In a pipe crawler, a sensor drum turns round a fixed spine. This part closes one end of the drum, carries one of its two bearings, and is the base on which the drum's insides stand. Depths are from its outer face, inward.

- Shell: 85 mm bore, 90 mm outside, its edge at 3.5 mm; three radial M3 screws at 9 mm depth, at 65°, 180° and 295°; O-ring 82 × 1.5.
- Bearing 6804 (20 × 32 × 7), inner face at 12 mm.
- Lip seal 24 × 32 × 4, flush outside.
- Sensor bench: two feet at x 16.5, y ±25. Motor bracket: two feet at x −27, y ±14.75. All stand at 3 mm depth, on M3 screws from outside with sealed countersunk heads.
- A fixed 49 mm gear begins at 13.5 mm, and its pinion at 13 mm.

The drum turns slowly in wet, dusty pipes. Twenty are needed a year.

Bearing, seal and shell pilot must share one axis, so I turn them on one piece of 6061. It is 12 mm deep, which takes the whole bearing and stays 1 mm clear of the pinion.

Solid, it would be heavy and leave no room for the feet. I sink a ring-shaped pocket between 39 and 76 mm across. What remains is a 3.5 mm wall round the bearing, a rim of about 4.5 mm for the shell's screw threads, and a 3 mm floor. A countersink is 1.9 mm deep, so 1.1 mm of straight hole is left under each of the four heads.

Between the seal's seat and the bearing's stands a 1 mm web with a 27 mm hole. It locates the bearing's outer ring and keeps the seal off it. The bearing seat is 0.008 mm under size, for a light press.

The O-ring's groove lies in the rim between the flange and the radial screws, so water that creeps in at the joint is stopped before it reaches the threads.

The part in FreeCAD (millimetres):

```python
"""Drum cap. z = 0 is the drum's middle: the cap's outer face lies at z = -46, and depth runs toward +z."""

import FreeCAD as App
import Part
from FreeCAD import Vector

FIT = 0.04
SEAT = 0.008
CLEAR = {2: 2.4, 2.5: 2.9, 3: 3.4, 6: 6.4}
SUNK_D, SUNK_BELOW = 6.72, 0.2  # head of ISO 10642 M3, and how far it lies under a face


def groove(outside, root, low, width=1.4):
    """Corners of a groove in a profile that runs toward +z; the usual one takes an O-ring of 1 mm cord."""
    return [(outside, low), (root, low), (root, low + width), (outside, low + width)]


DRUM_D, DRUM_L, DRUM_BORE = 90, 92, 85
END = DRUM_L / 2
FLOOR = END - 3
SEAT_Z = END - 12  # inner face of the 6804 bearings
SEAL_W = 4
CAP_FLANGE = 3.5
CAP_H, CAP_BORE, CAP_HUB, CAP_SEAL_Z = 12, 76, 39, 5.4 - END
DRUM_SCREWS, CAP_SCREW_Z = (65, 180, 295), 9 - END
BRACKET_FEET = [(-27, y) for y in (-14.75, 14.75)]
BENCH_X = (12.5, 20.5)
BENCH_W = 56
BENCH_LEG = 6
BENCH_FEET = [(sum(BENCH_X) / 2, y * (BENCH_W - BENCH_LEG) / 2) for y in (-1, 1)]


def seats(bore, floor):
    """Of a lip seal and a bearing 6804."""
    return [(32, END, 0.4), (32, END - SEAL_W), (27, END - SEAL_W), (27, floor), (bore, floor), (bore, SEAT_Z, 0.4)]


CAP_SEATS = seats(32 - SEAT, SEAT_Z + 7)
CAP_RIM = [(DRUM_BORE - FIT, CAP_H - END, 0.6), *groove(DRUM_BORE - FIT, 82.6, CAP_SEAL_Z - 1, 2)[::-1], (DRUM_BORE - FIT, CAP_FLANGE - END),  # O-ring 82 x 1.5
           (DRUM_D, CAP_FLANGE - END, 0.3), (DRUM_D, -END, 0.8)]
DRUM_CAP = [*CAP_RIM, *[(d, -z, *edge) for d, z, *edge in CAP_SEATS]]
FLIP = App.Rotation(Vector(1, 0, 0), 180)


def section(profile):
    """The half section of a turned profile, in the XZ plane."""
    points, outline = [Vector(d / 2, 0, z) for d, z, *_ in profile], []
    for k, (_, _, *edge) in enumerate(profile):
        corner = points[k]
        if edge:
            back = (points[k - 1] - corner).normalize()
            ahead = (points[(k + 1) % len(points)] - corner).normalize()
            outline += [corner + back * edge[0], corner + ahead * edge[0]]
        else:
            outline.append(corner)
    return Part.Face(Part.makePolygon(outline + outline[:1]))


def turn(profile):
    return section(profile).revolve(Vector(0, 0, 0), Vector(0, 0, 1), 360)


def drilled(angle, r, z, d, depth):
    """A hole into a round, from radius r toward the axis."""
    outward = App.Rotation(Vector(0, 0, 1), angle).multVec(Vector(1, 0, 0))
    return Part.makeCylinder(d / 2, depth, outward * r + Vector(0, 0, z), outward * -1)


def countersunk(depth):
    """For ISO 10642."""
    mouth = SUNK_D + 2 * SUNK_BELOW
    return turn([(0, -depth), (CLEAR[3], -depth), (CLEAR[3], (CLEAR[3] - mouth) / 2), (mouth + 1, 0.5), (0, 0.5)])


cap = turn(DRUM_CAP)

hollow = Part.makeCylinder(CAP_BORE / 2, 12, Vector(0, 0, -FLOOR))
hollow = hollow.cut(Part.makeCylinder(CAP_HUB / 2, 12, Vector(0, 0, -FLOOR)))
cap = cap.cut(hollow)

for a in DRUM_SCREWS:
    cap = cap.cut(drilled(a, DRUM_BORE / 2, CAP_SCREW_Z, 3, 8))

for x, y in BENCH_FEET + BRACKET_FEET:
    screw = countersunk(4)
    screw.Placement = App.Placement(Vector(x, y, -END), FLIP)
    cap = cap.cut(screw)

result = cap.removeSplitter()
Part.show(result)
```
